- Foot of a floor-mounted robot arm; holds the first axis's reducer and a loose cable loop about 270 across. 300 a year, tooling below €10,000.
- Datum: floor under the vertical axis, x ahead.
- Floor: M20 anchors at x −185 and 215, y ±185; Ø12 dowels at x 170, y ±200.
- Reducer: Ø346 flange seated at z 285, 16 M12 on Ø322; Ø298 fitted case hanging to z 232, grease drain toward +y at z 262.
- Connector plate, 214 × 204, at x −290: six M6 at y ±98, z 40, 125 and 210.
- Swing stop on a face at z 245: M12 at x −274, y ±39; Ø10 pin at x −268; 23 kN sideways.
- Lifting brackets on faces y ±208: M12 at x ±48 and ±86, z 18.
- Turning stop pin: sweeps round between radius 196 and 224, down to z 253.
- Site earth: two M6 at x −260.5 and −235.5, y −114, z 93. Zero setting of the first axis: two M5 at x 197, y ±9, z 226.
- Loads: about 13 kN m overturning, 4.2 kN m about the vertical. Coolant splash.
- The loop is fitted from below.

The base must be stiff, closed and hollow, with machined faces above, below and behind. A ductile-iron sand casting gives that from one pattern and one core; a weldment would need many plates and stress relief. The core runs on up through the top at Ø292, which leaves 3 a side to machine in the reducer's Ø298 bore. A core that ended at z 245 would leave a solid slab 60 thick there, with some 28.5 kg more to bore out.

The body is a shell with 13 mm walls that narrows from the foot to Ø384. There 13 kN m gives about 10 MPa, so stiffness and casting set the wall, not strength. The foot is 494 × 456 × 34, spot-faced to 28 under the anchors. With the arm out over one corner, the anchor opposite sees roughly 13 / 0.545 = 24 kN. The sole is relieved 4 mm across the middle, so it stands on two side pads and can't rock on a high spot between them.

A Ø310 opening underneath lets the cable loop in; a recess round it takes a hatch and gasket. The box behind carries the connector plate, and its roof carries the stop. An M10 × 1 port meets the reducer's drain. Cast rests above the bracket screws take the brackets' push when the arm hangs.

The part in CadQuery (millimetres):

```python
"""Base."""

import math
import cadquery as cq

DRAFT = 1.2  # on castings, which all part at right angles to y
STOCK = 3  # on the faces of castings that are machined
GASKET = 1
PITCHES = {5: 0.8, 6: 1, 10: 1.5, 12: 1.75}


def facing(way, x=0, y=0, z=0):
    """A plane through the point whose normal is "+X" to "-Z". Those across y have the part's x as their own, those across x its y."""
    sign = 1 if way[0] == "+" else -1
    normal = {"X": (sign, 0, 0), "Y": (0, sign, 0), "Z": (0, 0, sign)}[way[1]]
    return cq.Plane((x, y, z), (0, 1, 0) if way[1] == "X" else (1, 0, 0), normal)


def polar(r, angle):
    return r * math.cos(math.radians(angle)), r * math.sin(math.radians(angle))


def circle(d, count, start=0):
    """Points on a pitch circle."""
    return [polar(d / 2, start + 360 * k / count) for k in range(count)]


def grid(xs, ys):
    return [(x, y) for x in xs for y in ys]


def both(v):
    return -v, v


def tapped(face, at, d, length, grip, fine=0, passage=0):
    """The threaded holes for a pattern of screws. The joint face looks toward the heads, which bear grip above it.

    fine: pitch, if not the coarse one
    passage: depth to which the core hole runs on, for a grease port
    """
    pitch = fine or PITCHES[d]
    thread = math.ceil(length - grip + 1.5 * pitch)
    drilled = passage or thread + 2 * pitch
    r, core = d / 2, (d - pitch) / 2
    profile = [(0, -drilled - 0.36 * core), (core, -drilled), (core, -thread), (r, -thread), (r, 1), (0, 1)]
    hole = cq.Workplane("XZ").polyline(profile).close().revolve(360, (0, 0, 0), (0, 1, 0)).val()
    return cq.Workplane(face).pushPoints(at).eachpoint(lambda place: hole.moved(place), True)


def rectangle(x0, x1, y0, y1, r):
    """A rounded rectangle."""
    return cq.Sketch().push([((x0 + x1) / 2, (y0 + y1) / 2)]).rect(x1 - x0, y1 - y0).reset().vertices().fillet(r)


def filleted(points, r, z):
    """The outline of a polygon at height z, each corner rounded."""
    bends = []
    for a, b, c in zip(points[-1:] + points, points, points[1:] + points[:1]):
        a, b, c = cq.Vector(*a), cq.Vector(*b), cq.Vector(*c)
        u, v = (b - a).normalized(), (c - b).normalized()
        reach = r * math.tan(u.getAngle(v) / 2)
        centre = b + (v - u) * (r / u.cross(v).Length)
        middle = centre + (b - centre).normalized() * r
        bends.append([p.toTuple()[:2] for p in (b - u * reach, middle, b + v * reach)])
    wire = cq.Workplane("XY", origin=(0, 0, z)).moveTo(*bends[-1][2])
    for start, middle, end in bends:
        wire = wire.lineTo(*start).threePointArc(middle, end)
    return wire.close()


def cylinder(d, z0, z1, at=((0, 0),)):
    return cq.Workplane("XY", origin=(0, 0, z0)).pushPoints(list(at)).circle(d / 2).extrude(z1 - z0)


def drawn(sketch, y0, y1, draft=DRAFT):
    """An outline in x and z, drawn from y0 toward -y as a pattern is: it narrows on the way."""
    return cq.Workplane("XZ", origin=(0, y0, 0)).placeSketch(sketch).extrude(y0 - y1, taper=draft)


def section(z, x0, x1, y0, y1, n):
    """A superellipse across Z: x0 to x1 wide, y0 to y1 high, both halves leaning in by up to 1.5 degrees, an ellipse not at all. n: 2 an ellipse, 6 nearly square."""
    x, half, edges = (x0 + x1) / 2, (x1 - x0) / 2, []
    for high in (y1, y0):
        lean = min(math.tan(math.radians(1.5)) * abs(high), 0.6 * half) * min(2 * (n - 2), 1)
        turns = [k * math.pi / 400 for k in range(401)]
        rise = [abs(math.sin(t)) ** (2 / n) if 0 < k < 400 else 0 for k, t in enumerate(turns)]
        fine = [cq.Vector(x + (half - lean * r) * math.copysign(abs(math.cos(t)) ** (2 / n), math.cos(t)), high * r, z) for t, r in zip(turns, rise)]
        run = [0]
        for a, b in zip(fine, fine[1:]):
            run.append(run[-1] + (b - a).Length)
        points = [fine[0]]
        for k in range(1, 10):
            s = run[-1] * k / 10
            i = sum(length <= s for length in run) - 1
            points.append(fine[i] + (fine[i + 1] - fine[i]) * ((s - run[i]) / (run[i + 1] - run[i])))
        points.append(fine[-1])
        ways = [cq.Vector(-lean, way * high, 0).normalized() * (run[-1] / 10) for way in (1, -1)]
        edges.append(cq.Edge.makeSpline(points, tangents=ways, parameters=[float(k) for k in range(11)], scale=False))
    return cq.Wire.assembleEdges(edges)


def even(rows, count):
    """Rows at even steps, on curves that pass through the given ones and never overshoot them."""
    steps = [math.hypot(b[0] - a[0], max(abs(v - u) for u, v in zip(a[1:3], b[1:3]))) for a, b in zip(rows, rows[1:])]
    rates = [[(v - u) / h for u, v in zip(a, b)] for a, b, h in zip(rows, rows[1:], steps)]
    slopes = [rates[0], *([2 * p * q / (p + q) if p * q > 0 else 0 for p, q in zip(a, b)] for a, b in zip(rates, rates[1:])), rates[-1]]
    out = []
    for i in range(count):
        s, k = i * sum(steps) / (count - 1), 0
        while k < len(steps) - 1 and s > steps[k]:
            s, k = s - steps[k], k + 1
        t, h = s / steps[k], steps[k]
        out.append([(1 + 2 * t) * (1 - t) ** 2 * a + t * (1 - t) ** 2 * h * p + t * t * (3 - 2 * t) * b + t * t * (t - 1) * h * q for a, b, p, q in zip(rows[k], rows[k + 1], slopes[k], slopes[k + 1])])
    return out


def body(rows, count, wall=0):
    """A smooth solid that rises along z through rows (z, x0, x1, y0, y1, n); with wall, the room inside it."""
    rows = [(z, x0 + wall, x1 - wall, y0 + wall, y1 - wall, n) for z, x0, x1, y0, y1, n in rows]
    return cq.Workplane(obj=cq.Solid.makeLoft([section(*row) for row in even(rows, count)]))


DRAIN_1_Z = -66
OUTPUT_1_Z = 328
FLANGE_D, FLANGE_Z, CASE_D = 346, OUTPUT_1_Z - 43, 298  # of the reducer that the base carries

BASE_TOP, BASE_WALL = 297, 13
BASE_ROWS = [(24, -222, 250, -205, 205, 2.75), (45, -214, 235, -203, 203, 2.55), (90, -203, 213, -199, 199, 2.25), (145, -195, 198, -194, 194, 2.05), (200, -192, 192, -192, 192, 2), (BASE_TOP + 8, -192, 192, -192, 192, 2)]
FOOT_REAR, FOOT_FRONT, FOOT_HALF, FOOT_THICK, FOOT_CORNER = -232, 262, 228, 34, 30
FOOT_WAIST_X, FOOT_WAIST_Y = 128, 208  # the recess on each side that takes the fork brackets
RELIEF_HALF, RELIEF_DEEP = 135, 4  # between the pads that stand on the floor
ANCHORS, ANCHOR_D, ANCHOR_SPOT, ANCHOR_Z = grid((-185, 215), both(185)), 22, 40, 28  # for M20 anchors
FLOOR_DOWELS, FLOOR_DOWEL_D = grid((170,), both(200)), 12
BOX_REAR, BOX_HALF, BOX_TOP = -290, 110, 238
BOX_WINDOW = rectangle(-88, 88, 42, 208, 14)
HATCH_D, HATCH_RECESS, HATCH_Z, HATCH_THICK = 310, 352, 10, 3  # the opening underneath
EARTH_X, EARTH_Z, ZERO_PAD_Z, ZERO_PAD_X = -248, 93, 226, 197
EARTH_PAD = rectangle(EARTH_X - 22, EARTH_X + 22, EARTH_Z - 12, EARTH_Z + 12, 3)
STOP_X, STOP_LENGTH, STOP_HALF, STOP_HIGH, STOP_Z = -260, 54, 52, 34, BOX_TOP + 7
STOP_PIVOT_X, STOP_PIVOT_D, STOP_PIVOT_DEEP = -268, 10, 16
BRACKET_THICK = 10
BRACKET_RESTS = [rectangle(x - 11, x + 11, 20, 90, 5) for x in both(89)]  # the top of each bracket bears here when the robot hangs
CASE_BOLTS = tapped(facing("+Z", z=FLANGE_Z), circle(322, 16, 11.25), 12, 45, 25)
HATCH_BOLTS = tapped(facing("-Z", z=HATCH_Z), circle(332, 16, 11.25), 5, 12, HATCH_THICK + GASKET)
CONNECTOR_PLATE_BOLTS = tapped(facing("-X", BOX_REAR), grid(both(98), (-40, -125, -210)), 6, 16, 4 + GASKET)
STOP_BOLTS = tapped(facing("+Z", STOP_X, 0, STOP_Z), grid((-14,), both(39)), 12, 40, STOP_HIGH - 13)
BRACKET_HOLES, BRACKET_HOLE_Z = (48, 86), 18
BRACKET_BOLTS = [tapped(facing(way, y=y, z=BRACKET_HOLE_Z), [(side * x, 0) for side in both(1) for x in BRACKET_HOLES], 12, 30, BRACKET_THICK) for way, y in (("-Y", -FOOT_WAIST_Y), ("+Y", FOOT_WAIST_Y))]
EARTH_HOLES = tapped(facing("-Y", EARTH_X, -BOX_HALF - 4, EARTH_Z), grid(both(12.5), (0,)), 6, 8, 0)
ZERO_HOLES = tapped(facing("+X", ZERO_PAD_X, 0, ZERO_PAD_Z), grid(both(9), (0,)), 5, 7, 0)
JACK_HOLES, JACK_D = grid((148,), both(212)), 10  # for levelling screws
BASE_PORT = tapped(facing("+Y", 0, BASE_ROWS[-1][2], OUTPUT_1_Z + DRAIN_1_Z), [(0, 0)], 10, 10, 0, fine=1, passage=46)


def base_skin():
    """The base as cast, without its hollow."""
    lean = FOOT_HALF * math.tan(math.radians(DRAFT))
    half = [(FOOT_FRONT, 0), (FOOT_FRONT - lean, FOOT_HALF - FOOT_CORNER), (FOOT_FRONT - lean - FOOT_CORNER, FOOT_HALF), (FOOT_WAIST_X + 8, FOOT_HALF), (FOOT_WAIST_X, FOOT_WAIST_Y),
            (-FOOT_WAIST_X, FOOT_WAIST_Y), (-FOOT_WAIST_X - 8, FOOT_HALF), (FOOT_REAR + lean + FOOT_CORNER / 2, FOOT_HALF), (FOOT_REAR + lean, FOOT_HALF - FOOT_CORNER / 2), (FOOT_REAR, 0)]
    foot = filleted(half + [(x, -y) for x, y in half[-2:0:-1]], 8, -3 * STOCK).extrude(2 * FOOT_THICK)

    # the top of the foot falls away by the draft on both sides of the parting
    eaves = FOOT_THICK - 300 * math.tan(math.radians(DRAFT))
    above = cq.Workplane("YZ", origin=(-300, 0, 0)).polyline([(0, FOOT_THICK), (300, eaves), (300, 100), (-300, 100), (-300, eaves)]).close().extrude(600)

    box = drawn(rectangle(BOX_REAR - 2 * STOCK, -120, 20, BOX_TOP, 6), 0, -BOX_HALF).faces("<Y").edges().fillet(3)
    stop = drawn(rectangle(BOX_REAR - STOCK, STOP_X + STOP_LENGTH / 2 + 2, BOX_TOP - 10, STOP_Z + STOCK, 3), 0, -STOP_HALF - 3)
    zero_pad = drawn(rectangle(180, ZERO_PAD_X, ZERO_PAD_Z - 9, ZERO_PAD_Z + 9, 2), 0, -18)

    skin = foot.cut(above).union(body(BASE_ROWS, 14))
    skin = skin.union(box.mirror("XZ", union=True))
    skin = skin.union(stop.mirror("XZ", union=True))
    skin = skin.union(drawn(EARTH_PAD, -BOX_HALF + 4, -BOX_HALF - 4, 5))
    for sketch in BRACKET_RESTS:
        rest = drawn(sketch, -150, -FOOT_WAIST_Y, 2)
        skin = skin.union(rest).union(rest.mirror("XZ"))
    return skin.union(zero_pad.mirror("XZ", union=True))


def base_room():
    """What the core leaves hollow."""
    return (
        body([(32, -212, 230, -200, 200, 2.5), *BASE_ROWS[2:-1], (245, *BASE_ROWS[-1][1:])], 10, BASE_WALL)
        .union(cylinder(HATCH_D, -40, 40))
        .union(cylinder(CASE_D - 2 * STOCK, 240, BASE_TOP + 40))  # up through the top, where the reducer's bore is machined
        .union(cq.Workplane("YZ", origin=(BOX_REAR - 45, 0, 0)).placeSketch(BOX_WINDOW).extrude(200))
    )


base = base_skin().cut(base_room())

# the bottom, top and rear faces are machined
base = base.intersect(cq.Workplane("XY", origin=(BOX_REAR, 0, 0)).box(3 * FOOT_FRONT, 3 * FOOT_HALF, BASE_TOP, centered=(False, True, False)))
base = base.cut(cq.Workplane("XY").box(3 * FOOT_FRONT, 2 * RELIEF_HALF, 2 * RELIEF_DEEP))
base = base.cut(cq.Workplane("XY", origin=(STOP_X, 0, STOP_Z + 5)).box(STOP_LENGTH + 16, 2 * STOP_HALF + 16, 10))

# the reducer's seat: a bore with a lead-in chamfer, and room for the flange
case_r, flange_r = CASE_D / 2, FLANGE_D / 2 + 1
seat = (
    cq.Workplane("XZ")
    .polyline([(0, FLANGE_Z - 42), (case_r, FLANGE_Z - 42), (case_r, FLANGE_Z - 1), (case_r + 1, FLANGE_Z), (flange_r, FLANGE_Z), (flange_r, BASE_TOP + 0.2), (0, BASE_TOP + 0.2)])
    .close()
    .revolve(360, (0, 0, 0), (0, 1, 0))
)
base = base.cut(seat)
base = base.cut(cylinder(HATCH_RECESS, -0.2, HATCH_Z))
base = base.cut(cylinder(STOP_PIVOT_D, STOP_Z - STOP_PIVOT_DEEP - 2, STOP_Z + 0.2, [(STOP_PIVOT_X, 0)]))

base = base.cut(cylinder(ANCHOR_D, -1, FOOT_THICK, ANCHORS))
base = base.cut(cylinder(ANCHOR_SPOT, ANCHOR_Z, 2 * FOOT_THICK, ANCHORS))
base = base.cut(cylinder(FLOOR_DOWEL_D, -1, FOOT_THICK, FLOOR_DOWELS))
base = base.cut(cylinder(JACK_D, -1, FOOT_THICK + 0.5, JACK_HOLES))

for holes in (CASE_BOLTS, HATCH_BOLTS, CONNECTOR_PLATE_BOLTS, STOP_BOLTS, *BRACKET_BOLTS, EARTH_HOLES, ZERO_HOLES, BASE_PORT):
    base = base.cut(holes)

result = base
```
